A small stepper tilts a robot's camera head through this gear, which meshes with an acetal sector cut from a 54-tooth wheel of module 0.8 and 20° pressure angle, at a centre distance of 28.8 mm. Measured from the motor's mounting face, the 5 mm shaft has two flats, 3 mm across, from 4 to 10 mm out, the sector's teeth lie from 6.3 to 9.8 mm out, with their inner ends bevelled 1.4 mm down from the tips and 0.7 mm along the width, and the frame's wall ends about 2.3 mm out. The shaft gives 0.03 N·m, the sector is pushed on sideways after the gear is in place, and the gear must stay on its shaft for years without grease or care; 50,000 a year.

The centre distance asks for 72 teeth in all, so the gear has 18 and the ratio is 3. It is moulded in PA6, because nylon on acetal wears less than acetal on itself.

The tooth force is 0.03 / 0.0072 = 4.2 N. The bevels on both gears leave at least 2.8 mm of width in touch, on which that bends a tooth with about 6 MPa, which is little for nylon. The teeth are 4.1 mm wide at the root, but their bevel ends the tips 0.5 mm short of the sector's outer face.

The bore is 0.04 mm under the shaft's size and presses on. A flange 16.5 mm across also runs 0.4 mm behind the sector's teeth. It reaches 1.85 mm inside their tips, of which the sector's bevel leaves 0.45 mm of flat tooth to catch it, so the gear can't work its way off. The teeth's outer ends are bevelled to lead the sector in. The mould parts at the flange's face, with all teeth in one half.

CAD program (CadQuery, mm):

```python
"""Tilt pinion. Its flange runs behind the sector's teeth, and keeps it on the shaft.

z runs outward along the shaft from the robot's middle; the motor's mounting face is at z = 20.4.
"""

import math
import cadquery as cq

TILT_MODULE = 0.8
TILT_PINION_TEETH = 18
SECTOR_X = (26.7, 30.2)
TILT_PINION_X, TILT_FLANGE_D = (SECTOR_X[0] - 0.4, SECTOR_X[1] + 0.2), 16.5
TOOTH_LEAD = 0.7


def flatted(plane, d, across, length):
    """A round bar with two flats."""
    slab = plane.rect(d + 1, across).extrude(length)
    return plane.circle(d / 2).extrude(length).intersect(slab)


def gear_outline(plane, module, teeth):
    """Involute teeth of 20 degrees, one of them on +x."""
    pitch_r, pressure = module * teeth / 2, math.radians(20)
    base_r, root_r, tip_r = pitch_r * math.cos(pressure), pitch_r - 1.25 * module, pitch_r + module
    step = 2 * math.pi / teeth

    def involute(r):
        a = math.acos(min(base_r / r, 1))
        return math.tan(a) - a

    def half(r):
        return (math.pi / 2 - 0.1) * module / (2 * pitch_r) + involute(pitch_r) - involute(r)

    def at(r, k, s):
        a = k * step + s * half(r)
        return (r * math.cos(a), r * math.sin(a))

    outline = plane.moveTo(*at(root_r, 0, -1))
    for k in range(teeth):
        if k > 0:
            outline = outline.lineTo(*at(root_r, k, -1))
        outline = (
            outline.lineTo(*at(base_r, k, -1))
            .threePointArc(at(pitch_r, k, -1), at(tip_r, k, -1))
            .lineTo(*at(tip_r, k, 1))
            .threePointArc(at(pitch_r, k, 1), at(base_r, k, 1))
            .lineTo(*at(root_r, k, 1))
        )
    return outline.close()


(start, end), tip = TILT_PINION_X, TILT_MODULE * (TILT_PINION_TEETH / 2 + 1)
base = cq.Workplane("XY", origin=(0, 0, start))

teeth = gear_outline(base, TILT_MODULE, TILT_PINION_TEETH).extrude(end - start)
lead = (
    cq.Workplane("XZ")
    .polyline([(tip - 2 * TOOTH_LEAD, end), (tip + 1, end), (tip + 1, end - TOOTH_LEAD - 0.5)])
    .close()
    .revolve(360, (0, 0, 0), (0, 1, 0))
)
flange = base.circle(TILT_FLANGE_D / 2).extrude(-1)
hub = base.circle(7.6 / 2).extrude(-1.6)
shaft = flatted(cq.Workplane("XY", origin=(0, 0, start - 2)), 4.96, 2.96, 8)

result = teeth.cut(lead).union(flange).union(hub).cut(shaft)
```
